- Carries air through the upright rear wall of a dirty-water tank: one brings in water and air from the floor, the other leads air to the blower.
- Datum: the wall's outer face. The wall is HDPE, 7 mm thick, with a 40 mm hole.
- Inside the tank, a rubber sleeve or grommet for 40 mm pipe holds a float cage or a debris basket, between 10 and 30 mm from the datum.
- Outside, a steel frame with a 41 mm hole lies at 10 to 16 mm. The blower's sleeve covers 16 to 34 mm; on the other pipe a hose goes on.
- Suction 0.12 bar; dirty water with detergent.
- The joint to the wall must be airtight for good.
- 600 a year.

An airtight joint to an HDPE wall calls for a weld, and HDPE welds only to its own kind. So this is a length of HDPE pipe, 40 mm outside, sawn square.

It is 76 mm long and stands out 38 mm on each side of the wall's outer face. That passes the inner grommet by 8 mm and the blower's sleeve by 4. Being equal on both sides, it cannot be put in the wrong way round, and one length serves both places.

The 2 mm wall leaves a 36 mm bore for the air. Suction loads it little: 0.012 MPa × 20 / 2 = 0.12 MPa round the pipe.

The model, in build123d:

```python
"""Port pipe, along Z. The wall's outer face lies at z = 684, and the inside of the tank below it."""

import math
from build123d import *

PORT_D = 40
PORT_Y = (646, 722)


def sin(a):
    return math.sin(math.radians(a))


def cos(a):
    return math.cos(math.radians(a))


def outline(points):
    """A face through corners (u, v) or (u, v, radius)."""
    corners, ends, edges = [Vector(*p[:2]) for p in points], [], []
    for k, (p, given) in enumerate(zip(corners, points)):
        a, b = (corners[k - 1] - p).normalized(), (corners[(k + 1) % len(corners)] - p).normalized()
        radius, half = given[2] if len(given) > 2 else 0, a.get_angle(b) / 2
        reach = radius * cos(half) / sin(half)
        ends.append((p + a * reach, p + (a + b).normalized() * (radius / sin(half) - radius), p + b * reach) if radius else (p,))
    for before, end in zip([ends[-1], *ends], ends):
        if (end[0] - before[-1]).length > 1e-6:
            edges.append(Edge.make_line(before[-1], end[0]))
        if len(end) > 1:
            edges.append(Edge.make_three_point_arc(*end))
    face = Face(Wire(edges))
    return face if face.normal_at().Z > 0 else -face


def ring_body(bore, outside, z0, z1, edge=0):
    """A ring about Z, with its outer edges chamfered."""
    r = outside / 2
    return turned([(bore / 2, z0), *([(r - edge, z0), (r, z0 + edge), (r, z1 - edge), (r - edge, z1)] if edge else [(r, z0), (r, z1)]), (bore / 2, z1)])


def turned(profile):
    """A body of revolution about Z from corners (r, z) or (r, z, radius)."""
    return Solid.revolve(Plane.XZ * outline(profile), 360, Axis.Z)


def pipe(d, wall, z0, z1):
    with BuildPart() as tube:
        add(ring_body(d - 2 * wall, d, z0, z1))
    return tube.part


result = pipe(PORT_D, 2, *PORT_Y)
```
